Six power devices on the mains side of a supply lose 21 W together and need a heat sink that stands on the circuit board. Datum: the board's top, the devices' mounting face, and the middle of the length.

The devices are 10.2 mm wide, with 2.7 mm tabs held by M3 x 8 screws, 15.5 above the board, at −31, −19, −6, 6, 19 and 31 mm. The board has holes for 2 mm solder pins at ±34.5, 2.5 behind the mounting face. A heat-spreading plate, 22 x 36 mm, lies on top at a height of 27.2, centred at +18 and 2.5 behind the face. Its M3 screws stand at +11 and +25 and reach 6 mm in.

There is room for 14 mm behind the face, 12 in front of it above the devices, and 80 in length. At −34 mm a fuse, 23.6 high with its lead, leaves only 8.5 in front of the face up to that height. Air at 40 °C or more flows along the length. Make 300,000 a year.

Everything but the holes is constant along the length, so the sink is an aluminium 6063-T6 extrusion, sawn to 76 mm, drilled and tapped. The fins run with the air.

A 5 mm web carries the devices and gives their M3 screws 5 mm of thread. Behind it stand four fins, 8 mm long and 1.6 thick, at 5.5 mm pitch. The pitch is placed so that the screw line, at 15.5 mm, falls in the middle of a 3.9 mm gap. The holes go right through the web without touching a fin, and the screw tips have room.

The top is a flange 3 mm thick and 21 wide, reaching 8 mm out over the devices. It gives the plate a seat over nearly its full width. The plate's threads are 7 mm deep, through the flange into the web.

Two 2 mm holes, 6 deep, in the foot take knurled solder pins, which hold the sink to the board.

CAD program (FreeCAD, mm):

```python
"""Primary sink."""

import FreeCAD as App
import Part
from FreeCAD import Vector

WEB, FIN_L, FIN_T, FIN_PITCH, DEVICE_Z = 5, 8, 1.6, 5.5, 15.5
SINK_Y, SINK_L, SINK_H, SINK_TOP = 72, 76, 27.2, 3
PIN_D = 2
PIN_IN = 5
PIN_END = 3.5
PLATE_Y = 90
PLATE_SCREWS = 14
SINK_DEVICES = {
    "Q1": 41,
    "D2": 53,
    "D1": 66,  # the mains bridge is two pairs
    "D9": 78,
    "Q2": 91,
    "Q3": 103,
}


def sink_section(fins, length):
    """An extruded web with fins behind it; the devices lie on x = 0."""
    heights = [DEVICE_Z + (k - 2.5) * FIN_PITCH for k in range(fins)]
    web = Part.makeBox(WEB, length, SINK_H, Vector(-WEB, -length / 2, 0))
    plates = [
        Part.makeBox(
            WEB + FIN_L - 1,
            length,
            FIN_T,
            Vector(-WEB - FIN_L, -length / 2, z - FIN_T / 2),
        )
        for z in heights
    ]
    top = Part.makeBox(
        WEB + 2 * FIN_L,
        length,
        SINK_TOP,
        Vector(-WEB - FIN_L, -length / 2, SINK_H - SINK_TOP),
    )
    body = web.multiFuse(plates + [top]).removeSplitter()
    along_y = [
        e for e in body.Edges if abs(e.tangentAt(e.FirstParameter).y) > 0.99
    ]
    return body.makeFillet(0.4, along_y)


PLATE_HOLES = [PLATE_Y - PLATE_SCREWS / 2, PLATE_Y + PLATE_SCREWS / 2]

device_holes = [
    Part.makeCylinder(3 / 2, WEB, Vector(-WEB, y - SINK_Y, DEVICE_Z), Vector(1, 0, 0))
    for y in SINK_DEVICES.values()
]
pin_holes = [
    Part.makeCylinder(
        PIN_D / 2, PIN_IN + 1, Vector(-WEB / 2, way * (SINK_L / 2 - PIN_END), 0)
    )
    for way in (-1, 1)
]
plate_holes = [
    Part.makeCylinder(3 / 2, 7, Vector(-WEB / 2, y - SINK_Y, SINK_H), Vector(0, 0, -1))
    for y in PLATE_HOLES
]

result = sink_section(4, SINK_L).cut(device_holes + pin_holes + plate_holes)
Part.show(result)
```
